Under the deck of a damp glasshouse cart, the brake on the motor's tail needs a shield against drips and dirt. The motor is 104 mm across, stepped down to 100.6 mm over its last 4.5 mm; on its end face sits the brake, 87 mm across and 42.3 mm long, with three M4 screws running through it, evenly spaced on a 72 mm circle, a 14 mm release stub standing out on the axis, and a 4 mm lead that leaves upward, 18.3 mm from the motor's face, in a grommet of 5 mm bore for an 8 mm hole. Seen from the brake's end, the lead lies 30° clockwise from one of the screws. The yearly need is 400.

A round cup is enough, with sealant round the lead, and is held by the brake's own three screws. Its 101 mm bore slips over the motor's step with 0.2 mm all round, and its outside, at 104 mm, lies flush with the motor.

The rim overlaps the step by 4 mm and ends 0.5 mm before its shoulder. So the cup's end seats on the brake first, and the screws clamp it there instead of bending the wall. The inner corner has a radius of 4 mm and starts outside the brake's edge.

The centre hole is 14.5 mm, which leaves the stub free to turn; the side hole takes the lead's grommet. That hole faces up, and the grommet leaves a gap of 0.5 mm round the lead, through which drips that run down the lead would get into the brake. So once the cover is screwed on, the gap is filled with silicone sealant, of the neutral-curing kind, which gives off no acid to rust the brake. The sealant is renewed whenever the cover has been off.

Aluminium sheet, 1.5 mm thick, doesn't rust and spins well. Spinning needs only a mandrel, which suits 400 a year better than a set of drawing dies, and the holes are then drilled in a jig.

The part in FreeCAD (millimetres):

```python
"""Brake cover. A spun cup; the inside of its end lies on z = 0 and it opens to +z."""

import math
import FreeCAD as App
import Part
from FreeCAD import Vector


def polar(radius, angle, x=0):
    return x + radius * math.cos(math.radians(angle)), radius * math.sin(math.radians(angle))


MOTOR_D = 104
BRAKE_L = 42.3
BRAKE_BOLTS = [polar(36, a) for a in (60, 180, 300)]
COVER_T, COVER_R, COVER_LAP, COVER_HOLE, COVER_HOLE_Z = 1.5, 4, 4, 8, 24
CAM_HOLE = 14.5
CLEAR = {3: 3.4, 4: 4.5, 5: 5.5, 6: 6.6, 8: 9, 10: 11, 12: 12.5}


def line(start, end):
    return Part.makeLine(Vector(start[0], 0, start[1]), Vector(end[0], 0, end[1]))


def corner_arc(x, z, radius):
    """The lower right quarter of a circle about x, z in the XZ plane."""
    mid_x, mid_z = polar(radius, -45, x)
    return Part.Arc(Vector(x, 0, z - radius), Vector(mid_x, 0, z + mid_z), Vector(x + radius, 0, z)).toShape()


inside, rim = MOTOR_D / 2 - COVER_T, BRAKE_L + COVER_LAP
section = Part.Wire([
    line((0, 0), (inside - COVER_R, 0)),
    corner_arc(inside - COVER_R, COVER_R, COVER_R),
    line((inside, COVER_R), (inside, rim)),
    line((inside, rim), (MOTOR_D / 2, rim)),
    line((MOTOR_D / 2, rim), (MOTOR_D / 2, COVER_R)),
    corner_arc(inside - COVER_R, COVER_R, COVER_R + COVER_T),
    line((inside - COVER_R, -COVER_T), (0, -COVER_T)),
    line((0, -COVER_T), (0, 0)),
])
cover = Part.Face(section).revolve(Vector(0, 0, 0), Vector(0, 0, 1), 360)

holes = [Part.makeCylinder(CLEAR[4] / 2, 2 * COVER_T, Vector(x, y, -1.5 * COVER_T)) for x, y in BRAKE_BOLTS]
holes.append(Part.makeCylinder(CAM_HOLE / 2, 2 * COVER_T, Vector(0, 0, -1.5 * COVER_T)))
# the brake's lead, sealed into its grommet with silicone once the cover is on
holes.append(Part.makeCylinder(COVER_HOLE / 2, 3 * COVER_T, Vector(0, MOTOR_D / 2 - 2 * COVER_T, COVER_HOLE_Z), Vector(0, 1, 0)))

result = cover.cut(holes)
Part.show(result)
```
